Two scrubbing rollers of a pond robot lie end to end and need a common bearing where they meet. Their bristles are 98 mm across, and the floor is 47.5 mm below their axis. Their tubes, 14.4 mm in bore, start 2.3 mm to each side of the middle. From the axis, the wall behind has a slot 49 mm back, 8.6 mm wide, reaching from 3.3 mm below to 4.5 mm above axis height, in 3 mm of wall. A hole for a 2.9 x 9.5 mm screw, driven from behind, lies 33 mm back and 55.5 mm up, in 3.5 mm of wall. Between the two, the wall stands upright to 35 mm above the axis, then slants forward until it is 33 mm back at 49 mm up. The rollers turn at 95 rpm and hang about 4 N on the part; a hard landing pushes them up with 45 N. As little floor as possible should go unbrushed. The yearly number is 20,000.

Whatever stands between the rollers leaves floor unbrushed, so the support is a flat web only 3.6 mm thick, with 0.5 mm to the tubes on each side. Its lower edge ends 36.5 mm below the axis, 11 mm clear of the floor.

Two hollow stubs of 14 mm reach 15 mm out from the middle into the tubes, with 0.2 mm of play a side.

The landing load decides the fastening. Pushed up at the front, the web leans its top on the wall and pulls its foot away: 45 N x 50 mm / 53 mm = 42 N. A hook takes that. It enters the slot and rises 3 mm behind the wall, 8 mm wide, at about 2 MPa in shear. The one screw above carries the rollers' weight and keeps the hook up.

It is injection moulded in ASA and parted in the web's middle, so stubs and hook draw sideways. Only the screw's pilot hole needs a slide.

The part in CadQuery (millimetres):

```python
"""Centre support. It hooks into the wall behind the rollers; its one screw is driven from behind that wall.

x runs along the rollers' axis, y to the back and z up. The origin lies on the floor, 161.3 mm behind the axis.
"""

from math import atan2, copysign, cos, radians, sin, tan
import cadquery as cq

DRAFT = 0.01  # per mm of depth, 0.6 degrees
FAR = 320  # beyond every piece
BOARD_SCREW = (2.9, 9.5, 2.3, 3.2)
SMALL_BOSS_D = 5.9
MODULE = 2
FRONT_RING = 87
BRUSH_GEAR = 17


def toward(centre, distance, angle):
    return centre[0] + distance * cos(radians(angle)), centre[1] + distance * sin(radians(angle))


FRONT_R = 100
WHEELBASE = 230
FRONT_AXLE = (-WHEELBASE / 2, FRONT_R)
BRUSH_DROP = 48.6
BRUSH_AXIS = toward(FRONT_AXLE, (FRONT_RING - BRUSH_GEAR) * MODULE / 2, 180 + BRUSH_DROP)
SUPPORT_STUB_R, SUPPORT_STUB_X, SUPPORT_WEB = 7, 15, 3.6
SUPPORT_SCREW, SUPPORT_HOOK = (-128.4, -124.95, 103), (-112, -109, 48)  # wall's front y, wall's back y, z
HOOK_WIDTH, HOOK_NECK, HOOK_REACH = 8, 3.8, 3
HOOD_BACK = [(-FAR, 0), (-111.8, 0), (-112.2, 82.5, 6), (-128.4, 96.5, 5), (-128.4, 110, 10), (-127.4, 116), (-127.8, 160), (-FAR, 160)]


def outline(work, corners, inset=0.0):
    """A closed line through corners (u, v, radius) on a workplane, with its sides moved in by inset."""
    count, points = len(corners), [cq.Vector(c[0], c[1]) for c in corners]
    hand = copysign(1, sum(points[k - 1].cross(points[k]).z for k in range(count)))
    along = [(points[(k + 1) % count] - points[k]).normalized() for k in range(count)]
    inward = [cq.Vector(-d.y, d.x) * hand for d in along]
    moved, turns, reach = [], [], []
    for k, corner in enumerate(corners):
        slide = inset * (1 - inward[k - 1].dot(inward[k])) / along[k - 1].dot(inward[k])
        moved.append(points[k] + inward[k - 1] * inset + along[k - 1] * slide)
        turns.append(atan2(along[k - 1].cross(along[k]).z, along[k - 1].dot(along[k])) * hand)
        radius = corner[2] if len(corner) > 2 else 0
        reach.append(radius and max(radius - copysign(1, turns[k]) * inset, 0.4) * tan(abs(turns[k]) / 2))
    room = [0.96 * (moved[(k + 1) % count] - moved[k]).Length / max(reach[k] + reach[(k + 1) % count], 1e-6) for k in range(count)]
    reach = [r * min(1, room[k - 1], room[k]) for k, r in enumerate(reach)]
    for k in range(count):
        start, end = moved[k] - along[k - 1] * reach[k], moved[k] + along[k] * reach[k]
        work = work.lineTo(start.x, start.y) if k else work.moveTo(start.x, start.y)
        if reach[k]:
            middle = moved[k] + (along[k] - along[k - 1]).normalized() * (reach[k] * tan(abs(turns[k]) / 4))
            work = work.threePointArc((middle.x, middle.y), (end.x, end.y))
    return work.close()


def tapered(corners, width, inset):
    """A side outline, drawn across the robot to a width and moved in by inset at both ends."""
    middle = outline(cq.Workplane("YZ"), corners)
    half = outline(middle.workplane(offset=width / 2), corners, inset).loft(ruled=True)
    return half.mirror("YZ", union=True)


def support_stub_r(x):
    return SUPPORT_STUB_R - DRAFT * x


(top_y, _, top_z), (low_y, hook_y, low_z) = SUPPORT_SCREW, SUPPORT_HOOK
y, z = BRUSH_AXIS
web = [(top_y + 1, top_z + 4), (y - 36.5, z + 23, 34), (y - 36.5, z - 36.5, 36), (y + 20, z - 36.5, 34), (low_y + 2, z - 10), (low_y + 2, top_z + 4)]
neck = low_z + HOOK_NECK
hook = [(low_y - 4, low_z), (hook_y + 3.2, low_z, 1.5), (hook_y + 3.2, neck + HOOK_REACH, 1), (hook_y + 0.5, neck + HOOK_REACH), (hook_y + 0.15, neck), (low_y - 4, neck)]

stub_end = SUPPORT_STUB_X - 0.6
stubs = (
    cq.Workplane("XY", origin=(0, y, z))
    .polyline([
        (-SUPPORT_STUB_X, 0),
        (-SUPPORT_STUB_X, support_stub_r(SUPPORT_STUB_X) - 0.6),
        (-stub_end, support_stub_r(stub_end)),
        (0, support_stub_r(0)),
        (stub_end, support_stub_r(stub_end)),
        (SUPPORT_STUB_X, support_stub_r(SUPPORT_STUB_X) - 0.6),
        (SUPPORT_STUB_X, 0),
    ])
    .close()
    .revolve(360, (0, 0, 0), (1, 0, 0))
)
bore_end = SUPPORT_STUB_X + 1
bore = (
    cq.Workplane("XY", origin=(0, y, z))
    .polyline([(-bore_end, 0), (-bore_end, 4.4), (0, 4.2), (bore_end, 4.4), (bore_end, 0)])
    .close()
    .revolve(360, (0, 0, 0), (1, 0, 0))
)

screw_plane = cq.Plane(origin=(0, top_y, top_z), xDir=(1, 0, 0), normal=(0, 0, 1))
boss = outline(
    cq.Workplane(screw_plane),
    [(0, 1), (SMALL_BOSS_D / 2, 1), (SMALL_BOSS_D / 2, -8.6, 2), (0, -8.6)],
).revolve(360, (0, 0, 0), (0, 1, 0))
boss_foot = (
    cq.Workplane("XY")
    .box(6, 3.2, 11.5, centered=(True, False, False))
    .translate((0, top_y - 2.2, top_z - 7))
)
pilot_r = (BOARD_SCREW[2] - 0.1) / 2
support_pilot = (
    cq.Workplane(screw_plane)
    .polyline([(0, 2), (pilot_r + DRAFT * 8.8, 2), (pilot_r, -6.8), (0, -6.8)])
    .close()
    .revolve(360, (0, 0, 0), (0, 1, 0))
)

support = (
    tapered(web, SUPPORT_WEB, 0.1)
    .union(stubs)
    .cut(bore)
    .union(boss)
    .union(boss_foot)
    .intersect(outline(cq.Workplane("YZ"), HOOD_BACK).extrude(FAR, both=True))
    .union(tapered(hook, HOOK_WIDTH, 0.05))
    .cut(support_pilot)
)

result = support
```
